A satellite receiver on a drone's mast needs a cover that its signal passes. Heights are in mm from the underside of the round base on which the cover sits.

- Base: rim 52 outside and 49 inside, at height 8. Its floor is at 1.5, inside a wall of 21.5 radius. Tapping screws, 2.2 x 6.5, come up through the 1.5 mm floor on a 38 mm circle at 43°, 163° and 283°.
- Receiver: a round board of 16.5 radius, with a patch 20 mm square whose top is at 11.8.
- Cable: 3.5 across, leaving at 223°, centred on the rim's height. The base has the lower half of its hole. The cable must be gripped.
- Total height at most 17.
- Outdoors, dry.
- 200 a year, with no mould.

Metal would block the signal and a mould is ruled out, so I print the cover in PA12 powder, which also allows posts inside a thin shell.

The shell is a flattened dome, 52 mm across, 7 high and 1.5 thick at the crown and the edge; on the shoulder between them it thins to 1.2. It sits on the rim and tops out at 15 mm. Over the corners of the patch, the tightest place, 0.7 mm of air remains.

Three posts run down from the dome to the base's floor, so the screws pull post against floor and don't bend the shell. Only 5 mm lies between the board's edge and the base's wall. The posts are 4.6 mm across, which leaves 0.2 mm on each side and 1.4 mm of nylon round the 1.8 mm pilot.

The cable's hole is 3.2 mm across, half of it in this part, and squeezes the 3.5 mm cable by 0.3.

The model, in FreeCAD:

```python
"""Antenna dome. Drawn in the base's coordinates."""

import math
import FreeCAD as App
import Part
from FreeCAD import Vector

TAPPING_L = 6.5
TAPPING_PILOT = 1.8
ANTENNA_D = 52
ANTENNA_BASE_H = 8
ANTENNA_DOME_H = 7
ANTENNA_WALL = 1.5
ANTENNA_SCREWS = 38
ANTENNA_LEAD_D = 3.5
ANTENNA_LEAD_ANGLE = 223
GNSS_D = 33
ANTENNA_LEAD_GRIP = 0.3  # base and dome squeeze the lead by this
UP = Vector(0, 0, 1)


def polar(r, angle, across=0):
    """The point at radius r along a direction, and across to its left."""
    c, s = math.cos(math.radians(angle)), math.sin(math.radians(angle))
    return (r * c - across * s, r * s + across * c)


def circle_of(d, count, start=0):
    return [polar(d / 2, start + 360 * k / count) for k in range(count)]


def hole(at, along, d, depth):
    return Part.makeCylinder(d / 2, depth, at, along)


DOME_SCREWS = circle_of(ANTENNA_SCREWS, 3, ANTENNA_LEAD_ANGLE + 60)


def lead_hole():
    """Half in the base and half in the dome."""
    return hole(Vector(*polar(GNSS_D / 2 + 2, ANTENNA_LEAD_ANGLE), ANTENNA_BASE_H), Vector(*polar(1, ANTENNA_LEAD_ANGLE), 0), ANTENNA_LEAD_D - ANTENNA_LEAD_GRIP, ANTENNA_D / 2)


r, wall, rim, top = ANTENNA_D / 2, ANTENNA_WALL, ANTENNA_BASE_H, ANTENNA_BASE_H + ANTENNA_DOME_H
center = Vector(0, 0, rim)
outer = Part.Ellipse(Vector(r, 0, rim), Vector(0, 0, top), center)
inner = Part.Ellipse(Vector(r - wall, 0, rim), Vector(0, 0, top - wall), center)
profile = Part.Wire([
    outer.toShape(0, math.pi / 2),
    Part.makeLine(Vector(0, 0, top), Vector(0, 0, top - wall)),
    inner.toShape(0, math.pi / 2),
    Part.makeLine(Vector(r - wall, 0, rim), Vector(r, 0, rim)),
])
dome = Part.Face(profile).revolve(Vector(0, 0, 0), UP, 360)

posts = [Part.makeCylinder(2.3, rim + 4 - wall, Vector(x, y, wall)) for x, y in DOME_SCREWS]
dome = dome.multiFuse(posts).removeSplitter()
dome = dome.cut([*[hole(Vector(x, y, wall), UP, TAPPING_PILOT, TAPPING_L) for x, y in DOME_SCREWS], lead_hole()])

result = dome
Part.show(result)
```
